Fans blow out through a truck's roof, under a flat lid that keeps dirt off them. Four supports hold the lid up so that the air can escape sideways.

The roof is 3 mm aluminium sheet, and its upper face is z = 0. The lid's underside is at z = 19 mm. At each support an M5 countersunk screw passes down through the lid and roof into a threaded steel plate, and is tightened fully, to about 5 kN. Someone may also lean on the lid, putting 500 N on one support. Neither sheet may dent.

Nothing else comes within 15 mm of the screw's axis. The supports are visible, and the truck works indoors. The yearly need is 800.

The screw's clamping force is ten times the load from a person leaning, so the end faces set the diameter. A plain aluminium sleeve, 20 mm outside with a 5.5 mm bore, has about 250 mm² of flat face after its 0.5 mm chamfers. Together, 5 kN and 500 N press on the sheets with 22 MPa, too little to dent them.

Its length is 19 mm, the air gap asked for. All four must match so that the lid lies flat, and turning in two chuckings faces both ends to length.

I use 6061-T6 bar because it turns cleanly and doesn't rust beside the painted sheets, so indoors it can stay bare. The bore clears the M5 screw by 0.5 mm. There is no thread or shoulder, so either end can go up.

The part in build123d (millimetres):

```python
"""Lid post."""

from functools import cache
from build123d import *

tower_z1 = 1790
skin_t = 3
roof_z = tower_z1 + skin_t
lid_z = 1812
lid_post_d = 20
clearance = {3: 3.4, 4: 4.5, 5: 5.5, 6: 6.6, 8: 9, 10: 11, 12: 13.5}


def chamfered(profile):
    """The (r, z) points of a turned profile; a third number at a point chamfers that corner."""
    points = []
    for before, point, after in zip([profile[-1], *profile], profile, [*profile[1:], profile[0]]):
        here = Vector(point[:2])
        points += [tuple(here + (Vector(q[:2]) - here).normalized() * point[2])[:2] for q in (before, after)] if len(point) > 2 else [point]
    return points


def half_section(profile):
    """The face that is revolved about z."""
    with BuildSketch(Plane.XZ) as sketch:
        Polygon(*chamfered(profile), align=None)
    return sketch.sketch


def sleeve(bore, d, z0, z1, edge=0.5):
    """The profile of a plain ring with broken edges."""
    return [(bore / 2, z0, edge), (d / 2, z0, edge), (d / 2, z1, edge), (bore / 2, z1, edge)]


lid_post_profile = sleeve(clearance[5], lid_post_d, 0, lid_z - roof_z)


@cache
def make_lid_post():
    with BuildPart() as post:
        revolve(half_section(lid_post_profile), Axis.Z)
    return post.part


result = make_lid_post()
```
